Argon and oxygen enter a sputtering chamber through its floor. This part brings them from a thin tube below into the vacuum.
- Datum: the underside of the chamber's floor, which is 304L, 20 mm thick, with a 12 mm hole for this part.
- The feed is a 316L tube, 6.35 mm outside and 4.55 mm inside. It comes straight up and ends 24 mm below the datum, where it is butt-welded to this part.
- The floor lies on a 15 mm deck with a wide opening here, so there is free room around the part.
- The part is put in from below and must find its height by itself. Its joint to the floor is made from above, inside the chamber.
- Base pressure is below 1e-3 Pa, so there must be no crevice on the vacuum side.
- Oxygen plasma may reach its upper end.
- 20 a year.

The thick floor and the thin gas tube can't be welded to each other well, so this piece goes between them. It is turned from 316L bar, the tube's own steel, and drilled through at 4.55 mm so that the bore runs on without a step.

- **Spigot.** 11.9 mm in the 12 mm hole, so it slides in by hand. It stands 4 mm above the floor and gives the inner weld a corner to fill. That weld closes the gap round the spigot on the vacuum side.
- **Collar.** 15 mm across and 6 mm thick. It comes up against the floor's underside and sets the height, with no jig.
- **Stub.** Below the collar the part shrinks to 6.35 mm, the size of the tube, for 18 mm. Two equal tube walls then melt evenly in the butt weld. The weld lies 24 mm under the floor, which is 9 mm below the deck and within reach.

Overall length is 48 mm.

The model, in CadQuery:

```python
"""Gas inlet. z = 0 is the top of the chamber's floor; the datum, its underside, lies at z = -LID_T."""

import cadquery as cq

GAS_TUBE = 6.35
GAS_BORE = 4.55
LID_T = 20
GAS_HOLE = 12
GAS_STUB = 24

spigot = GAS_HOLE - 0.1

# spigot through the chamber's floor, LID_T thick
inlet = (
    cq.Workplane("XY", origin=(0, 0, -LID_T))
    .circle(spigot / 2)
    .extrude(LID_T + 4)
    .faces(">Z")
    .edges()
    .chamfer(0.5)
)

# collar under the floor
inlet = (
    inlet.faces("<Z")
    .workplane()
    .circle(15 / 2)
    .extrude(6)
    .faces("<Z")
    .edges()
    .chamfer(0.5)
)

# weld end 6.35
inlet = (
    inlet.faces("<Z")
    .workplane()
    .circle(GAS_TUBE / 2)
    .extrude(GAS_STUB - 6)
    .faces("<Z")
    .workplane()
    .hole(GAS_BORE)
)

result = inlet
```
